- Job: lets a floor stand grip the lower edge of a light sandwich panel without crushing it.
- Panel: 770 × 500 mm. Its 4.76 mm core has a plywood rim, which is cut to suit this piece. A 0.3 mm aluminium skin is bonded over each face.
- Datum: the panel's lower edge, 52 mm from its middle.
- The stand's clamp covers 56 mm along the edge and 9.5 mm up from it. Its centre lies 23 mm to one side of the datum on some panels and 22 mm to the other side on the rest. One piece must serve both.
- Clamp: 6 kN through a jaw of 54 × 9 mm.
- Dragging the stand over carpet adds up to 17 N m, an estimate. The piece must not pull out downward.
- Indoors. Sixteen a year.

The jaw presses 6,000 / (54 × 9) = 12 MPa. Plywood would creep under that, and the clamp would go slack. An aluminium plate of the core's own thickness, 4.76 mm, does not, and the skins lie flat over it.

The clamp reaches 23 + 28 = 51 mm from the datum. At the edge the plate is 116 mm wide, so it extends 58 mm each way and covers both positions.

It widens to 132 mm at its inner end, 45 mm up. This dovetail of about 10° a side locks it into the rim, so a downward pull does not rely on glue alone. The height also gives each skin about 5,600 mm² of bond, over which the stand's moment spreads.

The outline is flat, so it is laser-cut. Corners have a 2 mm radius. The faces stay bare for the adhesive; only the outer edge is painted.

The part in FreeCAD (millimetres):

```python
"""Hard point."""

import FreeCAD as App
import Part
from FreeCAD import Vector

PANEL_H = 500
CORE_T = 4.76
HARD_POINT_X, HARD_POINT_WS, HARD_POINT_H = 52, (116, 132), 45  # from the panel's middle; widths at the edge and inside
Z = Vector(0, 0, 1)


def sheet(outline, thickness):
    return outline.extrude(Z * thickness)


def edge_trapezoid(edge_w, inner_w, height):
    """Stands on the panel's lower edge, at the hard point."""
    corners = ((-edge_w / 2, 0), (edge_w / 2, 0), (inner_w / 2, height), (-inner_w / 2, height))
    points = [Vector(HARD_POINT_X + x, -PANEL_H / 2 + y, 0) for x, y in corners]
    return Part.Face(Part.makePolygon(points + points[:1]))


def make_hard_point():
    """Takes the clamp's grip, and spreads the stand's moment into both skins. The origin is the panel's middle, on one face of the plate; y points up."""
    outline = edge_trapezoid(*HARD_POINT_WS, HARD_POINT_H)
    plate = sheet(outline, CORE_T)
    upright = [e for e in plate.Edges if e.BoundBox.ZLength > CORE_T / 2]
    return plate.makeFillet(2, upright)


result = make_hard_point()
Part.show(result)
```
